A small 3D camera looks out of the sloping front of a truck's sheet-steel cowl and watches the floor ahead. It needs a holder that also shades it from ceiling lamps.
- The cowl's face is 2 mm steel and leans back, at 58.5° to the horizontal. It has a 51 x 38 mm window for the camera.
- Camera: 50 wide, 24 high, 22 mm deep; 70 g. It must look 30° down, with the lower edge of its front face on the cowl's surface.
- Each side of the camera has two M4 threads, 6 mm above its middle and 6 and 15 mm behind its front face.
- The camera must come out for replacement without disturbing the cowl.
- Nothing may stand in front of the lens.
- Indoor use. 120 a year, one per truck.

The cowl leans back while the camera looks down, so the holder has to bridge the two angles. Two upright cheeks do it: their rear edges are cut to the cowl's slope and welded to it, and their screw holes are turned to the camera's 30°. The laser cutting sets the angle only roughly: M4 screws in 4.5 mm holes, 9 mm apart, let the camera tip by about 3° either way. So it is set to 30° with an angle gauge before the screws are tightened.

A roof joins the cheeks, so the part is one strip of 2 mm DC01 folded to a U. It is the cowl's own sheet, which makes welding easy. Four M4 screws from the sides hold the camera without spacers. The U is 50.4 mm wide inside. At 50 mm, the camera's own width, about 0.08 mm of powder on each cheek would leave 49.84 mm, and the camera would not slide in or out. As it is, 50.24 mm is left after coating, and the screws draw in the last 0.24 mm.

The roof reaches 22 mm ahead of the camera's upper front edge. It lies 13.6 mm above that edge, where the plane of the tipped front face is already 7.8 mm ahead, so a roof that ended with the cheeks, 7 mm ahead, would stop only light that misses the lens anyway. The roof alone therefore runs on 15 mm past the cheeks, as a flat tongue 46.4 mm wide between the folds; with no cheek below, a fold could not be pressed there. It shades the middle of the front face from lamps ahead that stand more than 41° above the horizontal, and stays 71° off the camera's axis; lower lamps, and lamps well off to one side, still reach the lens. Below it the cheeks' front edges slope back toward the cowl, which leaves the view down to the floor open. Powder coating follows after welding.

The model, in build123d:

```python
"""Camera visor. Its cheeks stand on the cowl's slope, and hold the camera tipped down.
x runs back and z up; the lower edge of the camera's front face lies at x = -113.6, z = 291.6."""

from math import acos, sin, tan
from build123d import *

SIDES = (-1, 1)
ADD, CUT, COMMON = Mode.ADD, Mode.SUBTRACT, Mode.INTERSECT
CLEAR = {3: 3.4, 4: 4.5, 5: 5.5, 6: 6.6, 8: 9, 10: 11, 12: 13.5}
THIN = 2
COWL_TOP = 402
COWL_PEAK = (-46, 45, COWL_TOP)
COWL_NOSE = (-122, 45, 278)
CAMERA_SIZE, CAMERA_UP, CAMERA_DIP, CAMERA_SCREWS, VISOR_TOP = (50, 24, 22), 16, 30, [(6, -6), (6, -15)], 328


def chain(corners, closed):
    """Edges through corners (u, v) or (u, v, radius)."""
    points, runs = [Vector(c[0], c[1]) for c in corners], []
    for k, (p, c) in enumerate(zip(points, corners)):
        if len(c) < 3 or not c[2]:
            runs.append([p])
            continue
        a, b = (points[k - 1] - p).normalized(), (points[(k + 1) % len(points)] - p).normalized()
        half = acos(a.dot(b)) / 2
        runs.append([p + a * (c[2] / tan(half)), p + (a + b).normalized() * (c[2] / sin(half) - c[2]), p + b * (c[2] / tan(half))])
    edges = []
    for run, after in zip(runs, runs[1:] + runs[:1] * closed):
        if len(run) == 3:
            edges.append(Edge.make_three_point_arc(*run))
        if (after[0] - run[-1]).length > 1e-6:
            edges.append(Edge.make_line(run[-1], after[0]))
    return Wire(edges)


def upward(wire):
    face = Face(wire)
    return face if face.normal_at().Z > 0 else -face


def outline(*corners):
    return upward(chain(corners, True))


def shifted(corners, by, closed=False):
    """The same corners with every edge moved to its left."""
    points, out = [Vector(c[0], c[1]) for c in corners], []
    for k, (p, c) in enumerate(zip(points, corners)):
        a = (p - points[k - 1] if k or closed else points[1] - p).normalized()
        b = (points[(k + 1) % len(points)] - p).normalized() if k + 1 < len(points) or closed else a
        q = p + Vector(0, 0, 1).cross(a + b) * (by / (1 + a.dot(b)))
        out.append((q.X, q.Y, c[2] - by * (1 if a.cross(b).Z > 0 else -1) if len(c) > 2 and c[2] else 0))
    return out


def strip(path, thickness):
    """The section of a bent sheet that lies to the left of a path."""
    return outline(*path, *shifted(path, thickness)[::-1])


def both_ways(half, axis=1):
    """Corners of one half, followed by their mirror image."""
    return half + [tuple(-v if k == axis else v for k, v in enumerate(c)) for c in half[::-1] if c[axis]]


def disc(d, at=(0, 0)):
    return Face(Wire.make_circle(d / 2, Plane((*at, 0))))


def plane(axis, at):
    """Sketch planes: (y, z) across x, (x, z) across y, (x, y) across z."""
    return {"x": Plane.YZ.offset(at), "y": Plane.XZ.offset(-at), "z": Plane.XY.offset(at)}[axis]


def pad(sketch, axis, start, end, mode=ADD):
    """Extrudes sketches along an axis, or along the normal of a plane, from start to end."""
    base = plane(axis, start) if isinstance(axis, str) else axis.offset(start)
    faces = [base * f for s in (sketch if isinstance(sketch, list) else [sketch]) for f in s.faces()]
    extrude(faces, amount=abs(end - start), dir=base.z_dir * (-1 if axis == "y" else 1) * (1 if end > start else -1), mode=mode)


def holes(d, spots, axis, start, end):
    pad([disc(d, at) for at in spots], axis, start, end, CUT)


def toward(point, way, across=None):
    return Location(Plane(point, x_dir=across, z_dir=way))


FRONT = (-1, 0, 0)
NEAR = (0, -1, 0)
COWL_SLOPE = (Vector(COWL_PEAK) - Vector(COWL_NOSE)).normalized()
CAMERA_SILL = Vector(COWL_NOSE[0], 0, COWL_NOSE[2]) + COWL_SLOPE * CAMERA_UP
CAMERA = Pos(CAMERA_SILL) * Rot(0, -CAMERA_DIP, 0) * toward((0, 0, CAMERA_SIZE[1] / 2), FRONT, NEAR)  # it watches the floor from 1.2 m ahead
CAMERA_SIDES = [CAMERA * toward((s * CAMERA_SIZE[0] / 2, *spot), (s, 0, 0)) for s in SIDES for spot in CAMERA_SCREWS]

half, low, bend = CAMERA_SIZE[0] / 2 + 0.2 + THIN, CAMERA_SILL.Z, VISOR_TOP - 2 * THIN  # 0.2 mm of room on each side, for the powder
slope = lambda z: CAMERA_SILL.X + (z - low) * COWL_SLOPE.X / COWL_SLOPE.Z
brow = CAMERA_SILL.X - 19
with BuildPart() as visor:
    pad(strip(both_ways([(half, low), (half, VISOR_TOP, 2 * THIN)], 0), THIN), "x", brow, slope(bend))
    pad(outline((slope(low) - 4, low), (slope(low), low), (slope(bend), bend), (slope(bend), VISOR_TOP), (brow, VISOR_TOP), (brow, bend - 8)), "y", -half, half, COMMON)
    pad(outline(*both_ways([(brow - 15, half - 2 * THIN), (brow, half - 2 * THIN)])), "z", VISOR_TOP - THIN, VISOR_TOP)  # the roof runs on past the cheeks, flat between the folds
    for place in CAMERA_SIDES:
        holes(CLEAR[4], [(0, 0)], Plane(place), 0, 2 * THIN)

result = visor.part
```
